- Carries a drone's flight controller above the power board, on four soft mounts.
- Datum: the board's centre, y to the rear. The mounts are 8 mm across, with M3 threads, at (±36, 0), (0, 15) and (0, -25).
- The controller is up to 32 mm wide and 55 mm long. It is stuck on a foam pad and held by a strap 15 mm wide that runs across it.
- Two battery leads rise behind the deck. Keep forward of y = 34 there.
- The deck must come out through a round opening of 124 mm.
- Four motor sockets on the board end 4 mm below the deck.
- Damp air and rotor vibration.
- 2,000 a year.

The deck lies 4 mm above live sockets, so I want an insulator. Phenolic laminate, 2 mm thick, is stiff and cheap, and a flat outline can be routed and drilled from sheet with no tooling.

The middle is 48 × 62 mm, which supports the whole controller and ends at y = 31, short of the battery leads. Two ears, 12 mm wide, reach out to the side mounts. Their inner corners have a 2 mm radius, so that vibration doesn't start a crack there. Over the ears the deck measures 84 mm and passes the opening easily.

Two slots of 16 × 3.5 mm, 36 mm apart, take the strap just outside the controller's flanks. Four 3.4 mm holes take the mounts' screws.

Two of those screws lie under the controller. Their heads stand about 1.7 mm high, so the foam pad has to be thicker than that or be cut out round them.

CAD program (CadQuery, mm):

```python
"""Controller deck. Damped deck for the flight controller, with slots for its strap."""

import cadquery as cq

M3_CLEAR = 3.4
DECK_T = 2
PLATE_R = 6
BOARD_POSTS = ((36, 0), (-36, 0), (0, 15), (0, -25))
DECK_HALF, DECK_EAR_D, DECK_SLOT = (24, 31), 12, (16, 3.5)

ears = cq.Workplane("XY").slot2D(2 * BOARD_POSTS[0][0] + DECK_EAR_D, DECK_EAR_D).extrude(DECK_T)

deck = (
    cq.Workplane("XY")
    .rect(2 * DECK_HALF[0], 2 * DECK_HALF[1])
    .extrude(DECK_T)
    .edges("|Z")
    .fillet(PLATE_R)
    .union(ears)
)

# inner corners where the ears meet the plate
deck = (
    deck.edges("|Z")
    .edges(
        cq.selectors.BoxSelector(
            (-DECK_HALF[0] - 1, -DECK_EAR_D / 2 - 1, -1),
            (DECK_HALF[0] + 1, DECK_EAR_D / 2 + 1, DECK_T + 1),
        )
    )
    .fillet(2)
)

deck = (
    deck.faces(">Z")
    .workplane(origin=(0, 0, 0))
    .pushPoints(BOARD_POSTS)
    .hole(M3_CLEAR)
    .faces(">Z")
    .workplane(origin=(0, 0, 0))
    .rarray(2 * DECK_HALF[0] - 12, 1, 2, 1)
    .slot2D(*DECK_SLOT, angle=90)
    .cutThruAll()
)

result = deck
```
